Between a robot's chassis and the cage of its front castor we need a spacer that also takes the ball's thrust.

Heights from the floor: chassis underside 16, top of the cage 11, centre of the steel ball 6. The ball is 12 in diameter and has 0.15 of play all round in the cage. Its height sets the robot's nose, so please keep that within 0.3.

The thrust is 0.55 N, with the ball turning beneath it at up to 1.4 m/s. Two M2 screws pass from the chassis into the cage, 10.5 to each side of the ball's centre. The cage is 15.5 wide at the middle and tapers to ends of radius 3 round the screws; the spacer shouldn't project past it. Dry and dusty indoor floor, 20 robots a year, one piece in each.

The thickness is given: 16 − 11 = 5. What remains to choose is how the ball bears. A flat face would touch it at one point and wear a pit there. A round hole carries it on a ring and keeps it centred.

The ring must touch 5 above the ball's centre, which needs a radius of √(6² − 5²) = 3.32. I make the hole 6.7 in diameter, and the nose then sits only 0.02 lower than nominal. The ball's top rises 1 mm into the hole and touches nothing.

PA12 slides well enough on steel at half a newton. It is sintered lying flat, so that the hole comes out round. The outline follows the cage, and the screw holes are 2.4, since a print strays by up to 0.25.

That stray also reaches the nose. A spacer 4.75 thick with a 6.95 hole would set it 0.36 low, which is past the 0.3 allowed. So measure each spacer with a caliper and fit only those from 4.85 to 5.15 thick; the nose then stays within 0.26.

CAD program (CadQuery, mm):

```python
"""Castor seat. z = 0 is its lower face, which lies on the cage, 11 above the floor."""

import math
import cadquery as cq

BOARD_Z = 16  # underside above the floor
PRINTED_CLEAR = 2.4
CASTOR_W = 15.5
CASTOR_SCREWS = 21
CASTOR_END_R = 3
CAGE_Z = 2
CAGE_H = 9
BALL_SEAT_T = BOARD_Z - CAGE_Z - CAGE_H
BALL_SEAT_D = 6.7


def polar(radius, angle):
    return radius * math.cos(math.radians(angle)), radius * math.sin(math.radians(angle))


CASTOR_HOLES = [(0, s * CASTOR_SCREWS / 2) for s in (-1, 1)]


def castor_outline():
    waist = CASTOR_W / 2
    lean = math.degrees(math.asin((waist - CASTOR_END_R) / (CASTOR_SCREWS / 2)))
    a, (bx, by) = polar(waist, lean), polar(CASTOR_END_R, lean)
    b = (bx, by + CASTOR_SCREWS / 2)
    end = CASTOR_SCREWS / 2 + CASTOR_END_R
    return (
        cq.Workplane("XY")
        .moveTo(a[0], -a[1])
        .threePointArc((waist, 0), a)
        .lineTo(*b)
        .threePointArc((0, end), (-b[0], b[1]))
        .lineTo(-a[0], a[1])
        .threePointArc((-waist, 0), (-a[0], -a[1]))
        .lineTo(-b[0], -b[1])
        .threePointArc((0, -end), (b[0], -b[1]))
        .close()
    )


seat = castor_outline().extrude(BALL_SEAT_T)
seat = seat.cut(cq.Workplane("XY").circle(BALL_SEAT_D / 2).extrude(BALL_SEAT_T))
seat = seat.cut(
    cq.Workplane("XY").pushPoints(CASTOR_HOLES).circle(PRINTED_CLEAR / 2).extrude(BALL_SEAT_T)
)

result = seat
```
